Column that carries a sweeping radar head of about 120 g. Heights are from the flat face it stands on.
- Below: a turntable with a 6 mm dowel standing 21.5 mm up on the axis, and holes for three countersunk 2 x 8 screws at radius 47, 120 degrees apart. It must also lift off and stand alone on a desk.
- Above: the head's motor hangs shaft down, its face at 57 mm. The shaft is 5 mm and 10 long, its last 6 mm with two flats 3 mm across; a boss 9 x 1.5 surrounds it. The head rests on a washer 16 x 9.5 x 1 under that face.
- The shaft must not turn or lift out in use, yet must come out for repair.
- Load: 20 N down with 1.3 N·m of bending; torque 0.034 N·m.
- 200 a year, for pupils to assemble with hand tools.

Standing alone calls for a wide base, and the screws call for material at radius 47. A ring of 100 mm outside and 88 inside, 2.2 mm thick, gives both. Three spokes rise from it to an 11 mm high hub.

Washer and motor face put the column's top at 56 mm. The column is 18 mm across, which leaves room for a nut beside the shaft.

It is one PETG print, ring down. Bending pulls the column's layers apart, so it gets five perimeters, and the dowel's hole runs 22.5 mm up to carry the moment past the hub.

The socket follows the shaft: room for the boss, a 5.2 mm round, then flats 3.2 mm apart that carry the torque. An M3 nut drops in from the top, with at least 2.2 mm of wall behind it. Its set screw presses the shaft on its far flat, takes up the play and keeps the head from lifting out.

The model, in FreeCAD:

```python
"""Foot."""

import math

import FreeCAD as App
import Part
from FreeCAD import Vector

FACETS = 24  # ring, hub and column are prisms with flat facets
LEAD_IN = 0.4
PUSH, SLIDE = 0.1, 0.2  # printed clearance a side
BOSS_D, BOSS_H = 9, 1.5
SHAFT_D, SHAFT_L, FLATS, FLATS_L = 5, 10, 3, 6
FOOT_SCREW_D = 2
SET_SCREW_D = 3
NUT_FLATS = 5.5
NUT_H = 2.4
PLATTER_TOP = 41
COVER_T = 0.5
DOWEL_D, DOWEL_L, DOWEL_Z = 6, 40, 23  # the turntable's dowel centres the foot, and takes the column's bending; DOWEL_Z, PLATTER_TOP and FOOT_Z are heights over the desk
FOOT_Z, FOOT_ANGLE = PLATTER_TOP + COVER_T, 46
RING_OD, RING_ID, RING_T = 100, 88, 2.2
HUB_D, HUB_H, SPOKE_T, SPOKES = 28, 11, 3, 3
COLUMN_D, COLUMN_H = 18, 56
FOOT_SCREW_R, FOOT_SCREW_ANGLE = (RING_OD + RING_ID) / 4, 180 / SPOKES
WASHER_T = 1
SET_SCREW_DOWN, NUT_OUT = SHAFT_L - FLATS_L / 2 - WASHER_T, 6.2  # under the column's top; the nut's outer face from the axis
KEY_IN_FOOT = App.Placement(Vector(0, 0, COLUMN_H), App.Rotation(Vector(0, 0, 1), -90 - FOOT_ANGLE))  # the column's top; the shaft's flats face along y
SET_SCREW_IN_FOOT = KEY_IN_FOOT * App.Placement(Vector(0, 0, -SET_SCREW_DOWN), App.Rotation(Vector(1, 0, 0), -90))  # from the axis outward


def prism(diameter, height):
    """A faceted cylinder on z = 0, with a corner on +x."""
    angles = [2 * math.pi * k / FACETS for k in range(FACETS)]
    points = [Vector(diameter / 2 * math.cos(a), diameter / 2 * math.sin(a), 0) for a in angles]
    return Part.Face(Part.makePolygon(points + points[:1])).extrude(Vector(0, 0, height))


def countersunk_hole(radius, sink_radius, depth, point, direction):
    """A hole with a 90 degree countersink, from point along direction."""
    hole = Part.makeCylinder(radius, depth, point, direction)
    return hole.fuse(Part.makeCone(sink_radius, radius, sink_radius - radius, point, direction))


def shaft_socket(top, bottom, shift=0):
    """A push fit on the 28BYJ-48's shaft, keyed by its two flats; shift moves the play to the +y flat."""
    width = FLATS + 2 * PUSH
    socket = Part.makeCylinder(SHAFT_D / 2 + PUSH, top - bottom, Vector(0, 0, bottom))
    return socket.common(Part.makeBox(2 * SHAFT_D, width, top - bottom, Vector(-SHAFT_D, shift - width / 2, bottom)))


def nut_slot(out, down):
    """A set screw's nut drops in from z = 0 until its middle lies so far down; it bears on the wall at y = out."""
    width, thickness, depth = NUT_FLATS + 2 * PUSH, NUT_H + 2 * PUSH, down + 3.4
    return Part.makeBox(width, thickness, depth, Vector(-width / 2, out - thickness, -depth))


ring = prism(RING_OD, RING_T).cut(prism(RING_ID, RING_T))
hub = prism(HUB_D, HUB_H)
column = prism(COLUMN_D, COLUMN_H)

profile = [(HUB_D / 2 - 1, 0), (RING_ID / 2, 0), (RING_ID / 2, RING_T), (HUB_D / 2, HUB_H), (HUB_D / 2 - 1, HUB_H)]
points = [Vector(x, -SPOKE_T / 2, z) for x, z in profile]
spoke = Part.Face(Part.makePolygon(points + points[:1])).extrude(Vector(0, SPOKE_T, 0))
spokes = [spoke.rotated(Vector(0, 0, 0), Vector(0, 0, 1), k * 360 / SPOKES) for k in range(SPOKES)]

foot = hub.multiFuse([column] + spokes + [ring]).removeSplitter()

for k in range(SPOKES):
    angle = math.radians(FOOT_SCREW_ANGLE + k * 360 / SPOKES)
    point = Vector(FOOT_SCREW_R * math.cos(angle), FOOT_SCREW_R * math.sin(angle), RING_T)
    foot = foot.cut(countersunk_hole(FOOT_SCREW_D / 2 + PUSH, FOOT_SCREW_D, RING_T, point, Vector(0, 0, -1)))

# it lifts off the platter's dowel once the ring's three screws are out
dowel_r = DOWEL_D / 2 + PUSH
foot = foot.cut(countersunk_hole(dowel_r, dowel_r + 2 * LEAD_IN, DOWEL_Z + DOWEL_L - FOOT_Z + 1, Vector(0, 0, 0), Vector(0, 0, 1)))

# Socket of the 28BYJ-48: room for the boss, the round of the shaft, then its flats
bore, boss_room, round_end = SHAFT_D / 2 + PUSH, BOSS_H - WASHER_T + 0.5, SHAFT_L - FLATS_L - WASHER_T + 0.4
foot = foot.cut(Part.makeCylinder(bore, round_end, Vector(0, 0, COLUMN_H - round_end)))
foot = foot.cut(Part.makeCylinder(BOSS_D / 2 + 0.3, boss_room, Vector(0, 0, COLUMN_H - boss_room)))
foot = foot.cut(Part.makeCone(bore, bore + LEAD_IN, LEAD_IN, Vector(0, 0, COLUMN_H - boss_room - LEAD_IN)))
socket = shaft_socket(-round_end, WASHER_T - SHAFT_L - 0.6, PUSH)
foot = foot.cut(socket.transformed(KEY_IN_FOOT.toMatrix()))
foot = foot.cut(Part.makeCone(FLATS / 2 - 0.2, bore - 0.2, 1, Vector(0, 0, COLUMN_H - round_end - 1)))

# A set screw, in a nut that drops in from the top, presses the shaft on its far flat
foot = foot.cut(nut_slot(NUT_OUT, SET_SCREW_DOWN).transformed(KEY_IN_FOOT.toMatrix()))
set_screw = Part.makeCylinder(SET_SCREW_D / 2 + SLIDE, COLUMN_D)
foot = foot.cut(set_screw.transformed(SET_SCREW_IN_FOOT.toMatrix()))

result = foot.removeSplitter()
Part.show(result)
```
